- Presses a copper-alloy contact strip from behind, against a cam on a fuse holder. There is one for each of the two strips.
- Datum: the holder's pivot axis, closed.
- The strip is 18 mm wide and 1.6 thick. Its flange has its underside 30.8 mm above the axis. Its leg hangs down with the rear face 14.6 mm behind the axis. The bend between them has a 5.7 mm inside radius.
- The leg is straight down to 8.5 mm above the axis, then slopes rearward.
- The cam bears on the leg's front 9 to 10 mm above the axis, and pushes it back 1 mm at each closing.
- Two 3 mm rivets hold the strip 34.5 mm behind the axis, 9 mm apart. A wall stands 45.5 mm behind.
- Strip and spring together should give about 95 N, an estimate to be tested.
- No current need pass. Wet or freezing air, thirty years.
- 80,000 a year.

Copper alloy slowly loses some of its spring when warm and loaded, so a steel leaf behind it keeps up the pressure. Stainless 301 spring strip stays springy and needs no coating outdoors. It is stamped and bent from 0.8 mm strip.

The spring is an angle that nests inside the contact strip. Its outside bend radius is 5.7 mm, equal to the strip's inside radius, so flange and leg can both lie flat. The inside radius is then 4.9 mm, about six thicknesses, which hard spring strip can take without cracking.

The leg ends 9 mm above the axis. That is level with the cam, where the push is wanted, and just above the point where the strip turns away. It is formed more open than it sits, so it presses forward once fitted.

It is 18 mm wide like the strip, and two 3.1 mm holes let the same rivets hold both. The flange ends 43 mm behind the axis, 2.5 mm short of the wall.

The part in OpenSCAD (millimetres):

```openscad
// Backing spring.

$fn = 96;

eps = 0.01;

LOWER_INSERT_Z = 19.5;
PALM_T = 7.5;
TRUNNION_Z = -25;
ROOF_T = 4;
HINGE_TOP = LOWER_INSERT_Z - PALM_T - TRUNNION_Z;
ROOF_Z = HINGE_TOP - ROOF_T;
CAM_X = 13;
STRIP_T = 1.6;
STRIP_R = 5.7;
STRIP_CORNER = 1;
BACKING_T = 0.8;
STRIP_W = 18;
STRIP_END = 43;
RIVET_X = 34.5;
RIVET_YS = [-4.5, 4.5];
RIVET_HOLE = 3.1;
PAD_Z = ROOF_Z - 0.6;
BACKING_X = CAM_X + STRIP_T + BACKING_T / 2;
BACKING_Z = PAD_Z - STRIP_T - BACKING_T / 2;
BACKING_PATH = [[STRIP_END, BACKING_Z], [BACKING_X, BACKING_Z], [BACKING_X, 9]];

function arc(centre, r, from, to, steps = 24) =
    [for (i = [0:steps])
        let (a = from + (to - from) * i / steps)
        centre + r * [cos(a), sin(a)]];

// The edge view of a strip that is bent along its middle line:
// in along x, round the bend, then down.
module band(path, thickness, radius) {
    t = thickness / 2;
    centre = path[1] + (radius + t) * [1, -1];
    polygon(concat(
        [path[0] + [0, t]],
        arc(centre, radius + thickness, 90, 180),
        [path[2] - [t, 0], path[2] + [t, 0]],
        arc(centre, radius, 180, 90),
        [path[0] - [0, t]]
    ));
}

// The waste outside a rounded corner whose tip is at the origin.
module corner_waste(r, thickness) {
    linear_extrude(2 * thickness, center = true)
        translate([-r, -r])
            difference() {
                square(r + eps);
                circle(r);
            }
}

// A bent strip whose four corners are rounded.
module bent_strip(path, thickness, radius, width, corner) {
    difference() {
        rotate([90, 0, 0])
            linear_extrude(width, center = true)
                band(path, thickness, radius);
        for (side = [0, 1])
            mirror([0, side, 0]) {
                translate([path[0][0], width / 2, path[0][1]])
                    corner_waste(corner, thickness);
                translate([path[2][0], width / 2, path[2][1]])
                    rotate([0, 90, 0])
                        corner_waste(corner, thickness);
            }
    }
}

difference() {
    bent_strip(BACKING_PATH, BACKING_T, STRIP_R - BACKING_T, STRIP_W, STRIP_CORNER);
    for (y = RIVET_YS)
        translate([RIVET_X, y, BACKING_Z])
            cylinder(h = 2 * BACKING_T, d = RIVET_HOLE, center = true);
}
```
